The tail motor of a tricopter tilts on a 6 mm steel spindle, and this part holds that spindle on the axis of the boom, a tube 13 x 23 mm inside with 1 mm walls. From the boom's end the spindle reaches 42 mm in and is held by M3 screws that come through a side wall at 11 and 36; two 2.2 mm tapping screws for a servo mount come through the upper, narrow wall at 6.8 and 50.8 and need something to bite 6.5 mm deep. A hard landing puts 50 N across the spindle 31 mm outside the boom, every gram at the tail counts, and a single one is needed.

Beech takes tapping screws, glues well and weighs about 11 g here, where solid aluminium would weigh 41. I saw it from a planed strip, grain along the boom, to 12.6 x 22.6 x 58. The 0.4 mm of play fills with epoxy.

The spindle's bore is 6.1 and 43 deep. The landing load acts 52 mm from the middle of the held length, and 6 x 2,600 / (6 x 42²) + 50 / (6 x 42) gives about 1.7 MPa on the wood, which beech carries even across the grain. The cross screws pass through 3.4 holes into the spindle. Pilot holes of 1.6 for the servo mount stop at 7 deep and leave 1.2 mm of wood above the bore. The length takes the plug 7 mm past the last of them.

The part in OpenSCAD (millimetres):

```openscad
// Boom plug, drawn upside down: the boom's upper wall lies toward -Z. The boom's end is at y = 0 and the plug runs toward +Y.

$fn = 96;
eps = 0.01;

SIDES = [-1, 1];
M3_CLEAR = 3.4;
TUBE_W = 15;
TUBE_H = 25;
TUBE_WALL = 1;
BOOM_END = -380;
PLUG_L = 58;
PLUG_PLAY = 0.4;  // filled by epoxy
PLUG_SECTION = [TUBE_W - 2 * TUBE_WALL - PLUG_PLAY, TUBE_H - 2 * TUBE_WALL - PLUG_PLAY];
SPINDLE_IN = 42;
SPINDLE_BORE = 6.1;
SPINDLE_BORE_L = SPINDLE_IN + 1;
CROSS_SCREW_YS = [-369, -344];
SERVO_L = 22.8;
SERVO_AX = 6.1;
PILOT = 1.6;
PILOT_L = 7;
SERVO_Y = -356.5;
SERVO_MID_Y = SERVO_Y - SERVO_AX + SERVO_L / 2;
MOUNT_SCREWS = 44;
MOUNT_SCREW_YS = [for (s = SIDES) SERVO_MID_Y + s * MOUNT_SCREWS / 2];

module plug() {
    difference() {
        translate([-PLUG_SECTION[0] / 2, 0, -PLUG_SECTION[1] / 2])
            cube([PLUG_SECTION[0], PLUG_L, PLUG_SECTION[1]]);

        translate([0, -eps, 0])
            rotate([-90, 0, 0])
                cylinder(d = SPINDLE_BORE, h = SPINDLE_BORE_L + eps);

        for (y = CROSS_SCREW_YS)
            translate([0, y - BOOM_END, 0])
                rotate([0, 90, 0])
                    cylinder(d = M3_CLEAR, h = 2 * TUBE_W, center = true);

        for (y = MOUNT_SCREW_YS)
            translate([0, y - BOOM_END, -PLUG_SECTION[1] / 2 - eps])
                cylinder(d = PILOT, h = PILOT_L + eps);
    }
}

plug();
```
